The cylindrical shell of a dry electronics hull, for 100 m depth (1 MPa outside). Distances run aft from its fore end.
- 165 mm outside. A dome is welded on at 0 and a flange neck at 710 mm.
- Five ring frames are cut to suit your bore, at 68 mm and every 128 mm after.
- Top: a camera boss with a 66 mm bore at 111; a tether elbow at 547, whose leads need a 14 mm hole.
- Bottom: a thruster lead at 261, 10 mm hole; a 15.9 mm boss through the wall at 692.
- Inboard: cable tubes at 246 and 536, 30 mm below the axis, 24 mm holes; a 15.9 mm boss at 386, on the axis.
- Handle, legs and stays are welded on outside.
- Rough handling, fresh and sea water.
- 120 a year.

Buckling decides the wall, not strength. In 1.2 mm stainless 316 the hoop stress is only 1 × 165/2.4 = 69 MPa. Unsupported over 710 mm, the shell would buckle at about 0.5 MPa. Between frames 128 mm apart it holds 2.26/(128/165 − 0.04) = 3.1 MPa, three times the load.

I cut the blank flat, roll it and weld the seam. Rolling lets me choose the bore, 162.6 mm, to which the frames are cut.

The openings are drilled in the round shell, so that each lies square to its own tube or boss. The two bosses pass through 16 mm holes, 0.1 mm over their size, so they stand square for welding. The lead holes stay smaller than the tubes welded over them, which leaves an edge to hold the rubber sleeves. The inboard holes go through the near wall only. Both ends are cut square for butt welds to dome and flange.

CAD program (build123d, mm):

```python
"""Port hull. z runs aft along its axis, and the fore end lies at z = -366; x points up and -y inboard."""

import math
from build123d import *

HULL_D = 165
HULL_WALL = 1.2
HULL_Y, HULL_Z, HULL_FORE, HULL_AFT = 168, 335, -366, 352
HULL_BORE = HULL_D - 2 * HULL_WALL
FLANGE_NECK = 8
BRIDGE_Z = 305
BRIDGE_XS = (-120, 170)
BRIDGE_HOLE = 24
DOME_X = -255
DOME_BORE = 66
ELBOW_X = 181
PORT_X = 326
DEPTH_X = 20  # the depth sensor looks inboard amidships, where no thruster draws or blows
TUBE_WALL = 1.2
POST_XS = (-105, 30)
BARREL_L = 203
BARREL_HOLE = 24
LIFT_XS = (-323, 358)
LIFT_Z = 142
STAY_SWEEP = 40
X, Y, Z = Vector(1, 0, 0), Vector(0, 1, 0), Vector(0, 0, 1)
DOWN = (Align.CENTER, Align.CENTER, Align.MAX)


def sin(a):
    return math.sin(math.radians(a))


def cos(a):
    return math.cos(math.radians(a))


def at(origin, z=Z, x=None):
    """A place by its origin, its z axis and, roughly, its x axis."""
    z = Vector(z).normalized()
    x = Vector(x) if x is not None else X if abs(z.X) < 0.9 else Z
    return Location(Plane(Vector(origin), x_dir=x - z * x.dot(z), z_dir=z))


def spot(place, x=0, y=0, z=0):
    return (place * Pos(x, y, z)).position


def way(place, x=0, y=0, z=1):
    return spot(place, x, y, z) - place.position


def up(z):
    return Pos(0, 0, z)


def radial(angle, d, z):
    """On the outside of a round of diameter d, looking outward."""
    return at((d / 2 * cos(angle), d / 2 * sin(angle), z), (cos(angle), sin(angle), 0), Z)


SIDES = (-1, 1)
HULL = {s: at((0, s * HULL_Y, HULL_Z), X, Z) for s in SIDES}
DEPTH_PORT = HULL[-1] * radial(270, HULL_BORE, DEPTH_X)


def stay_line(end, side):
    """Start of a stay from the fore (0) or aft (1) upright thruster to a hull."""
    return at((LIFT_XS[end], 0, LIFT_Z + BARREL_L - BARREL_HOLE), ((1 - 2 * end) * sin(STAY_SWEEP), side * cos(STAY_SWEEP), 0), Z)


def annulus(d, bore, z=0):
    return Plane.XY.offset(z) * Face(Wire.make_circle(d / 2), [Wire.make_circle(bore / 2)] if bore else [])


def drilled(places, d, depth):
    with Locations(*places):
        Cylinder(d / 2, depth, align=DOWN, mode=Mode.SUBTRACT)


def notches(line, hosts):
    """Cuts a tube that lies on line to fit the rounds that it is welded to: (point, direction, diameter) each."""
    for point, direction, d in hosts:
        with Locations(line.inverse() * at(point, direction, way(line))):
            Cylinder(d / 2, 3000, rotation=(0, 0, 180 if (Vector(point) - line.position).length < d else 0), mode=Mode.SUBTRACT)


def tube(d, start, end, wall=TUBE_WALL, line=Location(), hosts=(), holes=()):
    """A straight tube, notched for its hosts; holes: (places, diameter, depth)."""
    with BuildPart() as piece:
        extrude(annulus(d, d - 2 * wall, start), end - start)
        notches(line, hosts)
        for hole in holes:
            drilled(*hole)
    return piece.part


side = -1

inside = HULL[side].inverse()
holes = [([inside * at((x, side * (HULL_Y - 50), BRIDGE_Z), Y * side) for x in BRIDGE_XS], BRIDGE_HOLE, 45),
         ([radial(180, HULL_D, POST_XS[0])], 10, 10), ([radial(180, HULL_D, PORT_X)], 16, 10)]
if side < 0:
    holes += [([radial(0, HULL_D, DOME_X)], DOME_BORE, 20), ([radial(0, HULL_D, ELBOW_X)], 14, 10), ([inside * DEPTH_PORT * up(5)], 16, 10)]
else:
    holes += [([inside * stay_line(end, 1) * up(140) for end in (0, 1)], 12, 50)]

result = tube(HULL_D, HULL_FORE, HULL_AFT - FLANGE_NECK, HULL_WALL, holes=holes)
```
